Two side plates form the frame of a corkscrew handle, one each side of a 3 mm core: 100,000 a year. From the lever hinge axis, x toward the tail and y toward the back (mm):

- Grip faces glue on outside, flush along corners (x/y/radius) -8.7/15/3, 11.5/19.8/120, 51.5/18.6/200, 94/8.4/120, 121.5/-10.6/32, 142.5/-10.2/10, 152/-21.3/6.5, 132/-28.6/32, 110/-21.6/85, 75.5/-2.1/54.
- 4 mm pin tenons at (1, 11.5), (75, 5) and (138, -17.5), staked over.
- A 2.9 mm worm rivet at (29, 3).
- A 4.2 mm hinge bush at the datum, which turns.
- The plate's edge stops the opened lever near (-8, 7) and the folded worm near (59, -2).

Worst load per plate: 300 N at the worm rivet toward -y, balanced by 71 N from the hand at (122, -18) and 229 N at the hinge, with the handle level. When it slopes, the hinge takes up to 265 N. Wine and water reach it.

The plate is flat, so one blank serves both sides. Both lie the same way up: turned over, the outline and holes would not line up. At 100,000 a year a die that pierces and blanks in one go pays. The material is 304 strip, 1.5 mm thick, which needs no hardening and resists wine.

Along the back it follows the grip faces. In front it drops below them in a lobe that carries both pivots in bare steel, so no pivot load reaches the grip.

The hand's 71 N acts 93 mm behind the worm rivet: 6,600 N·mm. The plate is about 20 mm deep there, which gives 66 MPa before the effect of the hole. Below that hole about 2 mm of metal remains, and tearing it out takes 300 / (2 × 2 × 1.5) = 50 MPa in shear.

The bush hole is 4.3 mm and the worm rivet's 3.0 mm, each 0.1 mm over its shaft. The pin holes match the 4 mm tenons, which staking fills.

The part in FreeCAD (millimetres):

```python
"""Liner."""

import math

import FreeCAD as App
import Part
from FreeCAD import Vector

SHEET = 1.5  # the plate's thickness
LEVER_HOLE, RIVET_HOLE = 4.3, 3
PINS = [(1, 11.5), (75, 5), (138, -17.5)]
WORM_PIN = (29, 3)
BACK = [(-8.7, 15, 3), (11.5, 19.8, 120), (51.5, 18.6, 200), (94, 8.4, 120), (121.5, -10.6, 32), (142.5, -10.2, 10),
        (152, -21.3, 6.5), (132, -28.6, 32), (110, -21.6, 85), (75.5, -2.1, 54)]
LOBE = [(56.5, -2, 8), (42, -6.6, 16), (20.5, 3.1, 22), (-2.4, -7.1, 4.7), (-7.9, 6.5, 15)]
PIN_TENON = 4


def outline(corners):
    """The closed wire through a list of corners (x, y, radius), each rounded to its radius."""
    points = [Vector(x, y, 0) for x, y, _ in corners]
    arcs = []
    for i, (_, _, radius) in enumerate(corners):
        corner = points[i]
        before = (points[i - 1] - corner).normalize()
        after = (points[(i + 1) % len(points)] - corner).normalize()
        half = before.getAngle(after) / 2
        setback = radius / math.tan(half)
        start = corner + before * setback
        middle = corner + (before + after).normalize() * (radius / math.sin(half) - radius)
        end = corner + after * setback
        arcs.append((start, middle, end))
    edges = []
    for i, (start, middle, end) in enumerate(arcs):
        edges.append(Part.Arc(start, middle, end).toShape())
        edges.append(Part.LineSegment(end, arcs[(i + 1) % len(arcs)][0]).toShape())
    return Part.Wire(edges)


holes = [Part.makeCylinder(PIN_TENON / 2, SHEET, Vector(x, y, 0)) for x, y in PINS]
holes.append(Part.makeCylinder(RIVET_HOLE / 2, SHEET, Vector(*WORM_PIN, 0)))
holes.append(Part.makeCylinder(LEVER_HOLE / 2, SHEET))

liner = Part.Face(outline(BACK + LOBE)).extrude(Vector(0, 0, SHEET)).cut(holes)

result = liner
Part.show(result)
```
